Stacked trays, 400 mm wide, roll over this part in a conveyor. Fittings pressed into both ends carry the bearings.
- Each fitting has a 46.58 mm plug, 15 mm long, and a 50 mm shoulder that seats on the part's end.
- The shoulders must stand 432 mm apart, within 0.1 mm, because this length sets the bearings' end play.
- The bearings' middles are 464 mm apart.
- Worst load is 300 N, spread over the tray's width, when a warped tray rests a 60 kg stack on two rollers.
- Neighbouring rollers lie 71.4 mm away, centre to centre.
- The surface must not shed coating onto the trays.
- Indoors and dry, 600 a year.

Stock 50 x 2 mm tube in 304 matches the fittings' shoulders and leaves 21.4 mm to the next roller. Stainless needs no coating, so there is none to wear off onto the trays.

Bending does not set the wall. With 300 N over the middle 400 mm, the moment is 150 x (232 - 100) = 19,800 N mm. On a section modulus of 3,480 mm³ that is 6 MPa. The 2 mm wall is there for the ends: the tube's own 46 mm bore is not accurate enough for a press fit, so it is opened to 46.5 mm, and 1.75 mm of wall remains.

The bores run 16 mm deep, 1 mm more than the plugs, so the shoulders always seat. The tube is sawn 1 mm long in all, then faced at both ends to 432 mm, which holds the 0.1 mm that a saw would not.

CAD program (CadQuery, mm):

```python
"""Roller tube."""

import cadquery as cq

ROLLER_D = 50
ROLLER_WALL = 2
ROLLER_END = 235
TUBE_END = 200
RIM_T = 3
PLUG_L = 15
PLUG_BORE = 46.5

TUBE_L = TUBE_END + ROLLER_END - RIM_T

tube = (
    cq.Workplane("XY")
    .circle(ROLLER_D / 2)
    .circle(ROLLER_D / 2 - ROLLER_WALL)
    .extrude(TUBE_L)
)
plug_bore = cq.Workplane("XY").circle(PLUG_BORE / 2).extrude(PLUG_L + 1)

result = tube.cut(plug_bore).cut(plug_bore.translate((0, 0, TUBE_L - PLUG_L - 1)))
```
